Shoulders and neck of a robot are turned by servos through one pair of spur gears each. This is the small gear, 300 a year. Heights are from the servo's horn face.

- Servo horn: 24 mm, four M3 on a 16 mm circle, 16 N m at stall.
- Large gear: module 1.5, 45 teeth, 20° pressure angle, its teeth between heights 4 and 14. The shafts are 52.5 mm apart.
- A fixed stud on the frame carries a ball bearing, 15 x 24 x 5 mm, at height 10 to 15. It must take the tooth load off the servo.
- The frame's wall is at height 18.
- Greased, indoors, with little play in the teeth.

The centre distance fixes the teeth: 2 × 52.5/1.5 − 45 = 25. At stall the tooth force is 16 N m/18.75 mm = 853 N, which on 10 mm of face gives about 170 MPa at the tooth root. That is too much for nylon, so the pinion is C45, turned, drilled and hobbed.

The teeth are 12 mm wide, 1 mm more than the large gear at each end, so that small errors in height do not cost contact. A 3 mm hub matches the horn.

The far end is bored to 24 mm for the bearing, and nearly 5 mm of steel remains under the teeth. Pinion and stud thus share one axis, and the stud takes most of the tooth load off the servo, but not all. The teeth meet around height 9 and the bearing's middle is at 12.5. With the servo's own bearing about 8 mm below the horn face, 3.5/20.5 or a sixth of the load stays with the servo: of 853 N/cos 20° = 908 N at stall, some 155 N, which its data sheet must allow. Behind the bearing a 22 mm bore leaves room for the heads of the four horn screws, which clamp a 6 mm floor.

CAD program (CadQuery, mm):

```python
"""Drive pinion."""

import math
import cadquery as cq


def polar(r, angle):
    return r * math.cos(math.radians(angle)), r * math.sin(math.radians(angle))


HORN_D = 24
HORN_CIRCLE = 16
BEARINGS = {"6802": (15, 24, 5)}
GEAR_MODULE, PINION_TEETH, GEAR_BACKLASH = 1.5, 25, 0.14
PINION_HUB = 3
PINION_W = 12
PINION_FLOOR = 6
_, PINION_BORE, STUD_BEARING_W = BEARINGS["6802"]
PINION_L = PINION_HUB + PINION_W


def involute_gear(module, teeth, backlash, z):
    """The outline of a 20 degree spur gear with a tooth on +x."""
    pitch, pressure = module * teeth / 2, math.radians(20)
    base, root, tip = pitch * math.cos(pressure), pitch - 1.25 * module, pitch + module

    def roll(r):
        a = math.acos(min(base / r, 1))
        return math.tan(a) - a

    def half(r):
        return math.degrees((math.pi * module / 2 - backlash) / (2 * pitch) + roll(pitch) - roll(r))

    mid = (base + tip) / 2
    gear = cq.Workplane("XY", origin=(0, 0, z)).moveTo(*polar(root, -half(base)))
    for k in range(teeth):
        middle = 360 * k / teeth
        if k:
            gear = gear.lineTo(*polar(root, middle - half(base)))
        gear = (
            gear.lineTo(*polar(base, middle - half(base)))
            .threePointArc(polar(mid, middle - half(mid)), polar(tip, middle - half(tip)))
            .lineTo(*polar(tip, middle + half(tip)))
            .threePointArc(polar(mid, middle + half(mid)), polar(base, middle + half(base)))
            .lineTo(*polar(root, middle + half(base)))
        )
    return gear.close()


def make_drive_pinion():
    teeth = involute_gear(GEAR_MODULE, PINION_TEETH, GEAR_BACKLASH, PINION_HUB).extrude(PINION_W)
    bore = (
        cq.Workplane("XZ")
        .polyline([
            (0, 0),
            (5, 0),
            (5, PINION_FLOOR),
            (PINION_BORE / 2 - 1, PINION_FLOOR),
            (PINION_BORE / 2 - 1, PINION_L - STUD_BEARING_W),
            (PINION_BORE / 2, PINION_L - STUD_BEARING_W),
            (PINION_BORE / 2, PINION_L - 0.5),
            (PINION_BORE / 2 + 0.5, PINION_L),
            (0, PINION_L),
        ])
        .close()
        .revolve(360, (0, 0, 0), (0, 1, 0))
    )
    screws = (
        cq.Workplane("XY")
        .polarArray(HORN_CIRCLE / 2, 45, 360, 4)
        .circle(3.4 / 2)
        .extrude(PINION_FLOOR)
    )
    return (
        cq.Workplane("XY")
        .circle(HORN_D / 2)
        .extrude(PINION_HUB)
        .union(teeth)
        .cut(bore)
        .cut(screws)
    )


result = make_drive_pinion()
```
